This rotating part gathers the torque of three planet gears and hands it to a belt pulley in a press unit, 300 a year; a jam puts 2.4 N m on it and 214 N of belt pull. Take the first bearing's front face as datum: ahead of it the planets, 12 mm across and 10 mm wide, lie at 12 to 22 mm on a 9 mm radius, each on a 4 x 19.8 mm pin between washers of 9 x 0.5 mm, round a sun of 7.6 mm and inside a ring gear, at 11 to 23 mm, that is 28.5 mm across its tooth tips. Ahead of the ring gear the cage turns in a 28 mm bore that ends at 27 mm; behind it the bore is 30 mm and narrows to 26 mm at 4 mm. Behind the datum, two 10 x 26 x 8 mm bearings start at 0 and 34.5 mm with a spacer between them, and the pulley, with a 3 x 3 x 10 mm key centred at 57.5 mm, ends at 66 mm, where a washer on an M3 screw clamps the row.

All three planets must share the load, 2.4/(3 x 0.009) = 89 N each, so their pins have to be parallel. I make cage and shaft in one piece of 42CrMo4 and ream each pin's hole through both cheeks while the cage is solid. At 3.98 mm the holes grip the pins by 0.02 mm.

Three windows are then milled for the planets. They are 11.2 mm long, for gear, two washers and 0.1 mm of play at each end, and 14.5 mm wide, so a 12 mm planet passes. Their R2.6 corners still leave 9.3 mm of flat for the washers. The cage is 26 mm across, which leaves 2 mm of steel outside each pin.

A 13 mm neck forms the shoulder for the first bearing. The 10 mm shaft is ground last, with a relief at the shoulder for the wheel. It ends at 65.5 mm, 0.5 mm short of the pulley's end, so the washer clamps pulley, spacer and bearings and not the shaft.

The model, in build123d:

```python
"""Carrier. Planet cage and output shaft in one. Each pin's hole runs through both cheeks; the planets go in by three windows.

The origin is on the axis in the cage's front face, 25.6 ahead of the first bearing's front face; y runs toward the pulley.
"""

import functools
import math
from build123d import *

FRONT = (0, -1, 0)
REAR = (0, 1, 0)
UP = (0, 0, 1)
RIGHT = (1, 0, 0)
LIGHT_PRESS = 0.02
PITCH = {2.5: 0.45, 3: 0.5, 4: 0.7, 5: 0.8, 6: 1}
FLANGE_T = 10
BODY_L = 380
BODY_Y = FLANGE_T
CASE_Y = BODY_Y + BODY_L
SHAFT_D = 10
CASE_WALL = 10
PULLEY_Y = CASE_Y + CASE_WALL
PULLEY_BOSS = 3
PULLEY_W = 17
BELT_Y = PULLEY_Y + PULLEY_BOSS + PULLEY_W / 2
PULLEY_END_Y = PULLEY_Y + PULLEY_BOSS + PULLEY_W
PULLEY_KEY, PULLEY_KEY_L, PULLEY_KEY_R = 3, 10, 3.2  # DIN 6885 A
PLATE_T = 6
PLATE_Y = CASE_Y - PLATE_T
REDUCER_L = 90
REDUCER_Y = PLATE_Y - REDUCER_L
NOSE_LIP = 1.6
MODULE = 0.4
SUN_TEETH = 17
PLANET_TEETH = 28
PLANET_CIRCLE, PLANET_ANGLES = MODULE * (SUN_TEETH + PLANET_TEETH), (90, 210, 330)
RING_Y = REDUCER_Y + 37
PLANET_Y = RING_Y + 1
PLANET_L = 10
PLANET_PLAY = 0.1
SHIM_T = 0.5
PIN_D = 4
CARRIER_D, CARRIER_T, CHEEK_T, SUN_WAY = 26, 6, 3, 10
WINDOW_L, WINDOW_W, WINDOW_R, WINDOW_DEEP = PLANET_L + 2 * (SHIM_T + PLANET_PLAY), 14.5, 2.6, 11
WINDOW_Y = PLANET_Y - PLANET_PLAY - SHIM_T
CARRIER_Y, CAGE_L = WINDOW_Y - CHEEK_T, CHEEK_T + WINDOW_L + CARRIER_T
CARRIER_BEARING = (SHAFT_D, 26, 8)  # 6000-2RS
WAVE_H = 1.4
WAVE_Y = PULLEY_Y - NOSE_LIP - SHIM_T - WAVE_H
CARRIER_BEARING_YS = (REDUCER_Y + 60, WAVE_Y - CARRIER_BEARING[2])
CARRIER_RELIEF_D, CARRIER_RELIEF_L = SHAFT_D - 0.4, 1.5  # run-out of the grinding wheel
SPACER_D = 13
END_TAP = 9
CARRIER_L = PULLEY_END_Y - 0.5 - CARRIER_Y  # short of the washer, which clamps pulley, bearings and spacer


def facing(point, way, x_dir=None):
    """The place at point whose z axis points that way."""
    return Location(Plane(origin=point, z_dir=way, x_dir=x_dir or (REAR if abs(way[0]) == 1 else RIGHT)))


def on_circle(d, angles):
    return [(d / 2 * math.cos(math.radians(a)), d / 2 * math.sin(math.radians(a))) for a in angles]


def on_face(points, y, way, z=0):
    """Places for holes or screws in a face across the axis that looks that way."""
    return [facing((u, y, z + v), way) for u, v in points]


def on_round(d, y, angles):
    """Places on a cylinder about the axis that look outward."""
    return [facing((x, y, z), (x, 0, z), REAR) for x, z in on_circle(d, angles)]


PLANETS = on_circle(PLANET_CIRCLE, PLANET_ANGLES)
WINDOW_SEATS = on_round(CARRIER_D, CHEEK_T + WINDOW_L / 2, PLANET_ANGLES)


def section(outside, inside=(), start=0, edge=0.4, axis=Axis.Y):
    """Half section of a turned piece. Steps are (diameter, where it ends[, chamfer]); every outer corner is chamfered."""

    def run(steps):
        points, at = [], start
        for d, to, *chamfered in steps:
            points += [(d / 2, along, chamfered[0] if chamfered else edge) for along in (at, to)]
            at = to
        return points

    outline = run(outside) + run(inside or [(0, outside[-1][1])])[::-1]
    points = []
    for k, (r, along, size) in enumerate(outline):
        here = Vector(r, along)
        come, go = here - Vector(outline[k - 1][:2]), Vector(outline[(k + 1) % len(outline)][:2]) - here
        size = min(size, round(0.4 * min(come.length, go.length), 1))
        if r and size and come.cross(go).Z > 0:
            points += [here - come.normalized() * size, here + go.normalized() * size]
        else:
            points.append(here)
    with BuildSketch(Plane.XY if axis == Axis.Y else Plane.XZ) as half:
        Polygon(*[(p.X, p.Y) for p in points], align=None)
    return half.sketch


@functools.cache
def hole(*steps, point=False, mouth=0):
    """What drills take out below z = 0. Steps are (diameter, depth)."""
    outline, top = [(0, 0)], 0
    for d, depth in steps:
        outline += [(d / 2, -top), (d / 2, -depth)]
        top = depth
    if mouth:
        outline[1:2] = [(steps[0][0] / 2 + mouth, 0), (steps[0][0] / 2, -mouth)]
    with BuildPart() as cutter:
        with BuildSketch(Plane.XZ):
            Polygon(*outline, (0, -top - 0.3 * d * point), align=None)
        revolve(axis=Axis.Z)
    return cutter.part


def tapped(d, depth):
    return hole((d, depth), (d - PITCH[d], depth + 3 * PITCH[d]), point=True)


def planet_window():
    with BuildSketch() as window:
        RectangleRounded(WINDOW_L, WINDOW_W, WINDOW_R)
    return window.sketch


shoulder = CARRIER_BEARING_YS[0] - CARRIER_Y
with BuildPart() as carrier:
    steps = [(CARRIER_D, CAGE_L), (SPACER_D, shoulder), (CARRIER_RELIEF_D, shoulder + CARRIER_RELIEF_L), (SHAFT_D, CARRIER_L)]
    revolve(section(steps, edge=0.3), Axis.Y)
    with Locations(facing((0, 0, 0), FRONT)):
        add(hole((SUN_WAY, CHEEK_T + WINDOW_L + 1), point=True, mouth=0.3), mode=Mode.SUBTRACT)
    with Locations(*on_face(PLANETS, 0, FRONT)):
        add(hole((PIN_D - LIGHT_PRESS, CAGE_L)), mode=Mode.SUBTRACT)
    for seat in WINDOW_SEATS:
        extrude(seat * planet_window(), -WINDOW_DEEP, mode=Mode.SUBTRACT)
    with Locations(facing((0, CARRIER_L, 0), REAR)):
        add(tapped(3, END_TAP), mode=Mode.SUBTRACT)
    with BuildSketch(facing((0, BELT_Y - CARRIER_Y, PULLEY_KEY_R), UP, REAR)):
        SlotOverall(PULLEY_KEY_L, PULLEY_KEY)
    extrude(amount=PULLEY_KEY, mode=Mode.SUBTRACT)

result = carrier.part
```
